The lead leaves our IP67 servo through a notch in the end wall, and this piece must seal it. 10,000 a year.

x = 0 is the wall's outer face, outward positive; z = 0 is the seam with the bottom cover.

- Notch: 6.0 wide, z = 0 to 3.4, through a wall 1.95 thick.
- Lead: three joined 1.5 mm wires side by side, centred at z = 1.7.
- The case's lip, down to z = −1.5, is also cut away over the notch's width. A 0.7 mm seam ring runs round it in a groove, z = 0 to −1.0, whose floor is at x = −1.42. The ring needs support across the gap.
- A fork on the cover stands at x = −4.05, its slot 5.2 wide.

Users will pull, push and bend the lead. Up to 6 mm may stand outside.

Sealing round a soft lead in a notch calls for squeezed rubber, so this is compression-moulded silicone. The mould parts at the wires' plane, and a slide forms their passage.

The band in the notch is moulded 0.25 mm too large at the top and on each side. Beside the wires 1.0 mm of rubber is pressed to 0.75 mm, or 25%. The lead floats between the rubber above and below it, which share the squeeze from the top: 2.15 mm goes to 1.9 mm, 12% at most. With silicone of about 2 MPa that presses with some 0.2 MPa, against 0.01 MPa under 1 m of water, so it seals.

A 7.6 mm wide inner flange stops it being pulled out, and the fork behind it stops it being pushed in. The outer flange is 7 x 4.2 mm.

The squeeze alone doesn't make the lead safe against a pull. The 1.45 mm of band within the wall presses on the wires with about 5 N in all, so friction holds 5 to 10 N at best; a hand pulls several times that, and the solder joints inside would take the rest. So a 2.5 mm nylon cable tie is drawn tight round the lead just inside the fork: about 6.5 mm wide over the three wires, it cannot pass the 5.2 mm slot. Its head faces the cover, where it catches on the fork below the slot even if the wires bunch. Drawn to 20 N, the tie presses on the lead with 2π x 20 = 126 N in all, which at a friction of 0.3 holds about 38 N. It goes on 2 mm behind the inner flange, so that the 1.6 mm thick fork slips in between as the cover is fitted, and the wires from there to the board are left slack.

Below the seam a tongue fills the gap in the lip, and its face continues the groove's floor, so the seam ring is backed all the way round. Outside, a tapered nose 3.6 mm long eases the lead's bend; it ends at x = 5.0.

The part in FreeCAD (millimetres):

```python
"""Grommet, in the case's coordinates: the wall's outer face is at x = 20, the seam with the bottom cover at z = -22."""

import math
import FreeCAD as App
import Part
from FreeCAD import Vector

CASE_L = 40
CASE_W = 20
MID_H = 22
CHAMBER_WALL, CHAMBER_DIAGONAL, CHAMBER_R = 0.9, 9.1, 3.4
LIP_H = 1.5
LIP_INSIDE = 1.05
SEAM_GLAND = 0.52
OUTPUT_X = 10
NECK_W, NECK_H = 6, 3.4
NECK_SQUEEZE = 0.25  # on each side and at the top, to seal round the lead
FLANGE_W, FLANGE_H, FLANGE_T, FLANGE_GAP = 7, 4.2, 1.1, 0.3
NOSE_L, NOSE_ROOT, NOSE_TIP, MOUTH = 3.6, (6.6, 3.7), (5.9, 2.9), (4.7, 1.7, 0.6)
KEEPER_X, KEEPER_W, KEEPER_H, BAND_X = 16, 7.6, 0.8, 19.5  # inner flange, and the end of the sealing band
WIRE_D = 1.5
LEAD_Z = -MID_H + NECK_H / 2


def chamber_corners(grow=0.0):
    x, y = CASE_L / 2 - CHAMBER_WALL + grow, CASE_W / 2 - CHAMBER_WALL + grow
    diagonal = OUTPUT_X + (CHAMBER_DIAGONAL + grow) * math.sqrt(2)
    half = [(x, x - diagonal), (x, diagonal - x), (diagonal - y, y), (y - diagonal, y)]
    return half + [(-u, -v) for u, v in half]


def chamber(z, height, grow=0.0):
    """The case's eight-sided outline, which its lip and seam ring follow."""
    points = [Vector(x, y, z) for x, y in chamber_corners(grow)]
    outline = Part.Face(Part.makePolygon(points + points[:1]))
    prism = outline.extrude(Vector(0, 0, height))
    upright = [e for e in prism.Edges if e.BoundBox.ZLength > height / 2]
    return prism.makeFillet(CHAMBER_R + grow, upright)


def across(x, y, z):
    """A point on the plane square to the lead, measured from its middle."""
    return Vector(x, y, LEAD_Z + z)


def line(x, a, b):
    return Part.LineSegment(across(x, *a), across(x, *b)).toShape()


def arc(x, a, b, c):
    return Part.Arc(across(x, *a), across(x, *b), across(x, *c)).toShape()


def rounded_rectangle(x, width, height, r):
    y, z = width / 2, height / 2
    k = r * (1 - math.sqrt(0.5))
    ends = [(r - y, -z), (y - r, -z), (y, r - z), (y, z - r),
            (y - r, z), (r - y, z), (-y, z - r), (-y, r - z)]
    middles = [(y - k, k - z), (y - k, z - k), (k - y, z - k), (k - y, k - z)]
    edges = []
    for i in range(4):
        edges.append(line(x, ends[2 * i], ends[2 * i + 1]))
        edges.append(arc(x, ends[2 * i + 1], middles[i], ends[(2 * i + 2) % 8]))
    return Part.Wire(edges)


NOSE_X = CASE_L / 2 + FLANGE_GAP + FLANGE_T


def wire_way():
    """The passage, in the section of the three joined wires, with its square mouth."""
    r = WIRE_D / 2
    z = WIRE_D / 4
    inner = math.sqrt(r**2 - z**2)  # where the middle wire meets the web
    outer = WIRE_D - inner  # where the side wires meet it
    x = KEEPER_X
    section = Part.Wire([
        arc(x, (-outer, z), (-WIRE_D - r, 0), (-outer, -z)),
        line(x, (-outer, -z), (-inner, -z)),
        arc(x, (-inner, -z), (0, -r), (inner, -z)),
        line(x, (inner, -z), (outer, -z)),
        arc(x, (outer, -z), (WIRE_D + r, 0), (outer, z)),
        line(x, (outer, z), (inner, z)),
        arc(x, (inner, z), (0, r), (-inner, z)),
        line(x, (-inner, z), (-outer, z)),
    ])
    way = Part.Face(section).extrude(Vector(NOSE_X + NOSE_L - KEEPER_X, 0, 0))
    mouth = Part.Face(rounded_rectangle(NOSE_X + NOSE_L - MOUTH[2], MOUTH[0], MOUTH[1], 0.3))
    return way.fuse(mouth.extrude(Vector(MOUTH[2], 0, 0)))


def grommet_body():
    # Inner flange, and the tongue that carries the seam ring across the gap in the lip
    bottom = -MID_H - LIP_H
    keeper_h = LIP_H + NECK_H + KEEPER_H
    keeper = chamber(bottom, keeper_h, -LIP_INSIDE).common(
        Part.makeBox(CASE_W, KEEPER_W, keeper_h, Vector(KEEPER_X, -KEEPER_W / 2, bottom)))
    band_w = NECK_W + 2 * NECK_SQUEEZE
    tongue = chamber(bottom, LIP_H, -SEAM_GLAND).common(
        Part.makeBox(CASE_W, band_w, LIP_H, Vector(KEEPER_X, -band_w / 2, bottom)))
    # Sealing band, moulded larger than the notch and drawn unsqueezed
    band = Part.makeBox(BAND_X - KEEPER_X, band_w, NECK_H + NECK_SQUEEZE,
                        Vector(KEEPER_X, -band_w / 2, -MID_H))
    # Neck, outer flange and tapered nose
    neck = Part.makeBox(NOSE_X - FLANGE_T - KEEPER_X, NECK_W, NECK_H,
                        Vector(KEEPER_X, -NECK_W / 2, -MID_H))
    flange = Part.Face(rounded_rectangle(NOSE_X - FLANGE_T, FLANGE_W, FLANGE_H, 0.4))
    flange = flange.extrude(Vector(FLANGE_T, 0, 0))
    nose = Part.makeLoft([rounded_rectangle(NOSE_X, *NOSE_ROOT, 0.4),
                          rounded_rectangle(NOSE_X + NOSE_L, *NOSE_TIP, 0.4)], True, True)
    return keeper.multiFuse([tongue, band, neck, flange, nose]).removeSplitter()


# it seals the lead; a cable tie behind the fork takes the pull
result = grommet_body().cut(wire_way()).removeSplitter()
Part.show(result)
```
